The scoop combs waste from granules in a turning bowl, lifts it and is tipped to drop it.

Datum: its axle in the digging position; x along the axle, y rearward, z up, mm.

- Axle: Ø8, free for a hub from x 50.5 to 93.3.
- Bowl: axis at x 0, y −69.5; floor at z −68; inner radius 152 at the floor, 180 at z −11. Granules of 3–5 must fall through; the bowl moves them rearward past x > 0.
- Stop: a lug at x 88.5–95, radius 11–22, its face 2.2 over a line from the axle 8° above the rear horizontal.
- Return spring: its leg bears 8.9 from the axle, at x 47.
- Tipping, 82°: the axle rises rearward along a track at 53° to the horizontal; a fixed Ø6 cross pin, reached at x 73–81, passes 24.5 behind the axle, measured square to the track.
- Waste 0.3 kg; jam 57 N on the front edge at x 102, 117 N at its inner end.
- Urine, detergent, 67 °C air. 30,000 a year.

Waste must stay in while granules drop out. The blade is a dished grate with 20 gaps of about 6 mm, wide enough for a 5 mm granule. Its front lip stands 11 mm above the belly, which makes a pocket that keeps lumps in during the lift. On the wall side it flares into a wing that follows the bowl's flank. The underside stays 7 mm off the floor, so a granule can't wedge there.

Glass-filled PP is stiff enough for thin bars and stands urine and detergent. The gaps are drafted and run in the tool's opening direction. Staggered braces tie the long bars together.

The hub is 42.8 mm long with a bore of 8.3 mm, so dirt doesn't seize it. Behind it a heel meets the stop: a jam of 57 N, 47 mm below the axle, presses there and not on the spring. A finger 40 mm long, ribbed underneath, meets the fixed pin. A tab takes the spring's leg, and gussets join hub and blade.

The part in CadQuery (millimetres):

```python
"""Scoop. A pocketed grate with a flared wing, on a hub that turns on the rod's end; it digs against its heel, and the cam pin tips it by its finger."""

import math
import cadquery as cq

WALL = 3
SHUT_LEAN = 3  # of edges along which the mould's halves shut on each other
TRACK_SLOPE = 53
HUB_BORE = 8.3
HUB_X = (50.5, 93.3)
HUB_R = 6.8
HOLDER_X = 95
TAIL_ANGLE = 45
TAIL_L = 40
HEEL_L = 24
TAIL_T = 4.5
FINGER_X = (73, 81)
DISH = [(-137, -38), (-127, -47), (-114, -55), (-98, -58), (-78, -52), (-50, -30), (-24, -5.5), (-4, 14.5), (8, 27)]  # y, z
LIP, BELLY, BLADE_REAR, CHEEK, CHEEK_END = DISH[1], DISH[3], DISH[-2], 15, 45
WING_TOP = [(-124.3, 0), (-90, -4.5), (-55, -2), (-28, 6)]  # y, z
WING = {-65: [(82, -36), (110, -72), (130, -104), (139, -140)], 30: [(87, -14), (142, -55), (171, -98), (183, -140)]}  # z: x, y
BLADE_X0, BARS, BAR_PITCH, BAR_GAP, BAR_TOP = -15, 20, 8.6, 6.2, -10
GAP_X, GAP_FRONT, GAP_LOW = [BLADE_X0 + 4.5 + k * BAR_PITCH for k in range(BARS)], LIP[0] + 6, BELLY[1] - WALL - 1
WING_GAPS, BAR_LAND = GAP_X[14:], 1.2  # the edges of the wing's bars end in a land
SPRING_WIRE = 2.2
SPRING_D = 15.5
SPRING_PITCH = 2.5
SPRING_COILS = 17.05
SPRING_LEG = 16
SPRING_X = (4.5, 4.5 + SPRING_PITCH * SPRING_COILS)
SCOOP_TURN = 90 - TRACK_SLOPE  # the blade's frame in the track's, at work


def slope(degrees):
    return math.tan(math.radians(degrees))


def block(x0, x1, y0, y1, z0, z1, draft=0):
    """A block with these sizes at z0, whose sides lean in toward z1."""
    s = abs(z1 - z0) * slope(draft)
    return (
        cq.Workplane("XY", origin=((x0 + x1) / 2, (y0 + y1) / 2, z0))
        .rect(x1 - x0, y1 - y0)
        .workplane(offset=z1 - z0)
        .rect(x1 - x0 - 2 * s, y1 - y0 - 2 * s)
        .loft(ruled=True)
    )


def pin_x(x0, x1, d, draft=0):
    """A round pin on the hub's axis, of diameter d at x0, that narrows toward x1."""
    length = x1 - x0
    if draft:
        pin = cq.Solid.makeCone(d / 2, d / 2 - length * slope(draft), length)
    else:
        pin = cq.Solid.makeCylinder(d / 2, length)
    return cq.Workplane(pin.moved(cq.Location(cq.Plane.named("YZ", (x0, 0, 0)))))


def prism(outline, x0, x1):
    """An outline in y and z, drawn from x0 to x1."""
    return cq.Workplane("YZ", origin=(x0, 0, 0)).polyline(outline).close().extrude(x1 - x0)


def drafted_prism(outline, z0, z1, draft):
    """An outline in plan at z0, which narrows toward z1."""
    start = cq.Wire.makePolygon([cq.Vector(x, y, z0) for x, y in outline], close=True)
    end = start.offset2D(-abs(z1 - z0) * slope(draft), "intersection")[0].translate(cq.Vector(0, 0, z1 - z0))
    return cq.Workplane(cq.Solid.makeLoft([start, end], True))


TAIL_TURN = 90 - TAIL_ANGLE - SCOOP_TURN  # the tail's direction in the blade's frame, from y
LEG_FACE = (SPRING_D + SPRING_WIRE) / 2  # from the axle to the face on which a leg of the spring bears


def dish(t=0):
    """All that lies over the blade's curve, lowered by t."""
    line = cq.Edge.makeSpline([cq.Vector(y, z) for y, z in DISH])
    curve = []
    for k in range(17):
        point, along = line.positionAt(k / 16), line.tangentAt(k / 16)
        curve.append((point.x + t * along.y, point.y - t * along.x))
    return (
        cq.Workplane("YZ", origin=(-60, 0, 0))
        .spline(curve)
        .lineTo(curve[-1][0], 60)
        .lineTo(curve[0][0], 60)
        .close()
        .extrude(260)
    )


def blade_plan(t=0):
    """The blade seen from above, less t: straight on the side of the bowl's centre, flared on the side of its wall."""
    outlines = []
    for z, points in WING.items():
        left = BLADE_X0 + t - z * slope(1)
        wing = [(x - t, y - t * (0 < k < 3) / 2) for k, (x, y) in enumerate(points)]
        outline = (
            cq.Workplane("XY", origin=(0, 0, z))
            .spline(wing)
            .lineTo(left, points[-1][1])
            .lineTo(left, 20)
            .lineTo(wing[0][0], 20)
            .close()
        )
        outlines.append(outline.val())
    return cq.Workplane(cq.Solid.makeLoft(outlines, True))


def blade_edges():
    """The room within the blade's edges: the lip, the wing's top, the low left cheek and the rear."""
    lip_z, rear_y = LIP[1], BLADE_REAR[0]
    body = (
        cq.Workplane("YZ", origin=(-50, 0, 0))
        .spline([*WING_TOP, BLADE_REAR])
        .lineTo(rear_y + 1, lip_z - 25)
        .lineTo(WING_TOP[0][0] + (lip_z - 25) * slope(SHUT_LEAN), lip_z - 25)
        .close()
        .extrude(245)
    )
    cheek = dish().translate((0, 0, CHEEK)).intersect(block(-55, CHEEK_END, -150, 20, -70, 70))
    return body.cut(cheek)


def blade_gaps():
    """The gaps between the bars run on up the wing; staggered braces cross the long ones."""
    gaps = cq.Workplane("XY")
    for k, x in enumerate(GAP_X):
        brace, end, right = -106 + 3 * k, -32 if x < HUB_X[0] - BAR_PITCH else -42, x + BAR_GAP + 0.3
        for y0, y1 in [(GAP_FRONT, brace - 2), (brace + 2, end)] if k < 13 else [(GAP_FRONT, end)]:
            gaps.add(block(x, right, y0, y1, GAP_LOW, BAR_TOP, 0.55))
        if x in WING_GAPS:  # the land under the next bar
            land = block(right - 2, right + 2, GAP_FRONT, end, GAP_LOW, BAR_TOP, 0.55)
            gaps.add(land.cut(wing_slice(0, right - 0.3 + BAR_LAND)))
    return gaps


def wing_slice(t, x):
    """The blade's plan, less t, as it is cut at x, drawn out to both sides."""
    plane = cq.Face.makePlane(400, 400, (x, -60, -20), (1, 0, 0))
    cut = plane.intersect(blade_plan(t).val()).Faces()[0]
    return cq.Workplane(cq.Solid.extrudeLinear(cut.translate(cq.Vector(-5, 0, 0)), cq.Vector(10, 0, 0)))


def blade_room():
    """The scoop's inside, with a land on top of each of the wing's bars as far as its top rail."""
    inside = blade_plan(WALL)

    def rail(x):
        line = cq.Edge.makeLine(cq.Vector(x, -150, BAR_TOP), cq.Vector(x, 0, BAR_TOP))
        return max(v.Y for v in inside.val().intersect(line).Vertices()) - 0.3

    lands = cq.Workplane("XY")
    for x in WING_GAPS:
        left, edge, right = x - 4.5, x + 0.5, x + 3.4
        reach = [(left, GAP_FRONT), (right, GAP_FRONT), (right, rail(right)), (edge, rail(edge)), (left, rail(edge))]
        lands.add(wing_slice(WALL, x + 0.3 - BAR_LAND).intersect(drafted_prism(reach, BAR_TOP, GAP_LOW, SHUT_LEAN)))
    return inside.union(lands).intersect(dish())


scoop = blade_plan().intersect(dish(WALL)).intersect(blade_edges())
scoop = scoop.cut(cq.Workplane("XY").add(blade_room()).add(blade_gaps()))
scoop = scoop.union(pin_x(HUB_X[0], FINGER_X[0], 2 * HUB_R).add(pin_x(FINGER_X[0], HUB_X[1], 2 * HUB_R, 1)))

gusset_side = prism([(-40, -24), (-3, -5), (-3, 15), (-40, 15)], 0, 100)
gussets = [block(x, x + WALL, -39, -HUB_R + 2, 14, -27, 0.7).intersect(gusset_side) for x in (HUB_X[0], 65, 80)]
ribs = cq.Workplane("XY")
for rib in (*gussets, block(HUB_X[0], 84.5, -HUB_R - 0.4, 0, 14, -1, 0.7).intersect(blade_edges())):
    ribs.add(rib.cut(dish(WALL / 2)))
scoop = scoop.union(ribs)

for length, x1 in ((TAIL_L, FINGER_X[1]), (HEEL_L, HUB_X[1])):
    reach = length - TAIL_T / 2
    tail = (
        cq.Workplane("YZ", origin=(FINGER_X[0], 0, 0))
        .center(reach / 2, 0)
        .slot2D(reach + TAIL_T, TAIL_T)
        .extrude(x1 - FINGER_X[0])
        .rotate((0, 0, 0), (1, 0, 0), TAIL_TURN)
    )
    scoop = scoop.union(tail)

# a rib under the finger
finger_rib = prism([(0, 0), (34, 4), (34, 2), (5, -HUB_R), (0, -HUB_R + 0.3)], *FINGER_X)
scoop = scoop.union(finger_rib.intersect(block(FINGER_X[0] + 2, FINGER_X[1] - 2, -5, TAIL_L, 5, -12, 1)))

# the spring's tab
tab = block(SPRING_X[1] - 4, HUB_X[0] + WALL, LEG_FACE - 0.04, LEG_FACE + 4, 0.5, -SPRING_LEG, 0.6)
tab.add(block(HUB_X[0], HUB_X[0] + WALL, 0, LEG_FACE + 1, 0.5, -SPRING_LEG, 0.6))
scoop = scoop.union(tab)

scoop = scoop.cut(pin_x(HUB_X[0] - 1, HOLDER_X, HUB_BORE))

result = scoop
```
